Inside the arm's elbow two cable bundles must be held still, so that they twist only where we want them to. One bracket should hold both.

It bolts to a milled face with two M3 threads 8 mm apart. Take the point midway between them as datum: y along the pair, x across it, z away from the face.

- Bundle A, 6 mm thick, runs along y. Its centre passes x = 4.5, z = 20, and it is tied near y = 2.
- Bundle B, 13 mm thick with air hoses in it, runs along z. Its centre passes x = 16, y = −15, and it is tied near z = 35.

Both get ordinary cable ties, which must not slide. Allow for a tug of 20 N on either. The opposite wall is 48 mm from the face. Edges must not cut insulation. 60 a year.

Both bundles can lie against one upright sheet, A on its inner face and B on its outer. So the bracket is a strip bent once, laser cut from 1.9 mm mild steel, tumbled to take the edges off, and zinc plated.

The foot is 16 mm wide with two 3.4 mm holes. The leg stands between x = 7.6 and 9.5, where it just touches both bundles, and is 41 mm high. Near its top an arm 12 mm wide reaches out to y = −24 for bundle B.

Each tie passes through two closed slots of 5 x 3 mm, 9 mm apart, so it can't slide off. The pairs are turned square to each other, as the bundles are.

A tug of 20 N across the leg at z = 35 bends it at the root with about 20 x 33 / (16 x 1.9² / 6) = 69 MPa, well within mild steel.

The model, in FreeCAD:

```python
"""Cable bracket."""

import math
import FreeCAD as App
import Part
from FreeCAD import Vector

PANEL_SHEET = 1.9
CLEAR = {2.5: 2.9, 3: 3.4, 4: 4.5, 5: 5.5, 6: 6.6, 8: 9}
ANCHOR_HEEL = 4.5
TIE_SLOT = (5, 3)
BRACKET_WIDTH = 16
BRACKET_FOOT = 9.5
BRACKET_LEG = 41
BRACKET_ARM = (24, 12)
BRACKET_HOLES = [(0, -4), (0, 4)]
ROLL_TIE, ARM_TIE, TIE_PITCH = (2, 20), (-15, 35), 9  # across and along the leg
# profiles are drawn as (y, z) across X and as (z, x) across Y
ACROSS = {"X": App.Rotation(Vector(1, 1, 1), 120), "Y": App.Rotation(Vector(1, 1, 1), 240)}


def outline(corners):
    """A polygon of corners (x, y) or (x, y, radius)."""
    points = [Vector(c[0], c[1], 0) for c in corners]
    arcs, ends = [], []
    for i, (corner, p) in enumerate(zip(corners, points)):
        if len(corner) == 2:
            arcs.append(None)
            ends.append((p, p))
            continue
        r = corner[2]
        back = (points[i - 1] - p).normalize()
        ahead = (points[(i + 1) % len(points)] - p).normalize()
        half = back.getAngle(ahead) / 2
        start = p + back * (r / math.tan(half))
        end = p + ahead * (r / math.tan(half))
        middle = p + (back + ahead).normalize() * (r / math.sin(half) - r)
        arcs.append(Part.Arc(start, middle, end).toShape())
        ends.append((start, end))
    edges = []
    for i, arc in enumerate(arcs):
        if arc:
            edges.append(arc)
        edges.append(Part.LineSegment(ends[i][1], ends[(i + 1) % len(ends)][0]).toShape())
    return Part.Face(Part.Wire(edges))


def oblong(w, h, r, at=(0, 0)):
    return outline([(at[0] + i * w / 2, at[1] + j * h / 2, r) for i, j in ((-1, -1), (1, -1), (1, 1), (-1, 1))])


def prism(face, start, end, axis):
    """A face drawn along an axis."""
    solid = face.translated(Vector(0, 0, start)).extrude(Vector(0, 0, end - start))
    return solid.transformed(App.Placement(Vector(0, 0, 0), ACROSS[axis]).toMatrix())


def angle_side(t, foot, leg):
    """A strip bent once, as (z, x); its screws stand on x = 0."""
    return outline([(0, -ANCHOR_HEEL), (0, foot, 2 * t), (leg, foot), (leg, foot - t), (t, foot - t, t), (t, -ANCHOR_HEEL)])


def bracket_leg(start, end):
    """The leg of the cable bracket with its side arm and slots, as (y, z)."""
    half, (reach, wide), off = BRACKET_WIDTH / 2, BRACKET_ARM, (TIE_PITCH / 2, -TIE_PITCH / 2)
    side = outline([(-half, 0), (half, 0), (half, BRACKET_LEG, 3), (-reach, BRACKET_LEG, 3), (-reach, BRACKET_LEG - wide, 3), (-half, BRACKET_LEG - wide, 2)])
    slots = [oblong(*TIE_SLOT, 0.8, (ROLL_TIE[0], ROLL_TIE[1] + z)) for z in off]
    slots += [oblong(*TIE_SLOT[::-1], 0.8, (ARM_TIE[0] + y, ARM_TIE[1])) for y in off]
    return prism(side, start, end, "X").cut([prism(slot, start - 1, end + 1, "X") for slot in slots])


part = prism(angle_side(PANEL_SHEET, BRACKET_FOOT, BRACKET_LEG), -BRACKET_ARM[0], BRACKET_WIDTH / 2, "Y")
part = part.common(bracket_leg(-ANCHOR_HEEL, BRACKET_FOOT))
part = part.cut([Part.makeCylinder(CLEAR[3] / 2, PANEL_SHEET + 2, Vector(x, y, -1)) for x, y in BRACKET_HOLES])

result = part.removeSplitter()
Part.show(result)
```
